The last plate in the body of a wooden whale joins its tail to a row of loose coasters, and closes up on the head when they are in use. Measured from the table and the centreline, the face it meets is 100 mm square, with four N45 disc magnets of 12 x 4 mm in a 68 mm square centred 50 mm up, north toward this plate and 2 or 3 mm under the surface; the lift by the tail puts 7.6 N on that joint. On its other side comes the tail, 25 g and reaching 57 mm back, with a root from 24 to 55 mm up and two 6 x 25 mm dowels at 35 and 47 mm that stand out 11 mm; a hand may load it with 100 N. The plate may be up to 40 mm thick, should stand on a table by itself with the tail on, and is made 300 times a year.

Two joints meet in this plate, and the dowels settle its thickness. Their holes are 12 mm deep, 1 mm more than the dowels need, and 18 mm of rosewood leaves 6 mm beyond them, so the inner face stays whole. The weight also lets plate and tail just stand alone on a level table.

The inner face has four pockets, 12.2 mm across and 6 mm deep, in the same 68 mm square as the neighbour's magnets. Each takes a 4 mm disc with north toward the tail and a 2 mm glued plug, so 4 or 5 mm lies between facing magnets. Carrying 7.6 N at a friction of 0.3 takes 25 N; I estimate 31 N at the wider gap, to be tested.

The plate is routed 100 mm square, with pockets from the front and dowel holes from the back. The rear edges are rounded to 1.5 mm and the inner ones eased by 0.5 mm.

The model, in FreeCAD:

```python
"""Tail plate, lying on its inner face: z runs toward the tail, y runs up, and y = 0 is 50 mm above the table."""

import FreeCAD as App
import Part
from FreeCAD import Vector

SIZE = 100  # height and width of the whale, side of a coaster
EASE = 0.5  # chamfer on the edges that a hand meets
PLATE_T = 18
PLATE_CORNER_R = 2
PLATE_EDGE_R = 1.5
MAGNET_D = 12
MAGNET_T = 4
MAGNET_PITCH = 68  # in the corners, outside a cup's foot of 84
POCKET_D = MAGNET_D + 0.2  # room for epoxy
PLUG_T = 2  # the wood between a magnet and the inner face
POCKET_DEPTH = MAGNET_T + PLUG_T
PLATE_POCKETS = [(x * MAGNET_PITCH / 2, y * MAGNET_PITCH / 2) for x, y in ((-1, -1), (1, -1), (1, 1), (-1, 1))]
WOOD_DOWEL_D = 6  # diameter, and the drill's
DOWEL_HEIGHTS = (35, 47)
DOWEL_IN_PLATE = 11
PLATE_HOLE_DEPTH = DOWEL_IN_PLATE + 1


def edges_at(shape, z):
    """Edges whose centre lies at height z."""
    return [edge for edge in shape.Edges if abs(edge.CenterOfMass.z - z) < 1e-4]


plate = Part.makeBox(SIZE, SIZE, PLATE_T, Vector(-SIZE / 2, -SIZE / 2, 0))
plate = plate.makeFillet(PLATE_CORNER_R, edges_at(plate, PLATE_T / 2))
plate = plate.makeChamfer(EASE, edges_at(plate, 0))
plate = plate.makeFillet(PLATE_EDGE_R, edges_at(plate, PLATE_T))

pockets = [Part.makeCylinder(POCKET_D / 2, POCKET_DEPTH, Vector(x, y, 0)) for x, y in PLATE_POCKETS]
dowel_holes = [
    Part.makeCylinder(WOOD_DOWEL_D / 2, PLATE_HOLE_DEPTH, Vector(0, height - SIZE / 2, PLATE_T - PLATE_HOLE_DEPTH))
    for height in DOWEL_HEIGHTS
]

result = plate.cut(pockets + dowel_holes)
Part.show(result)
```
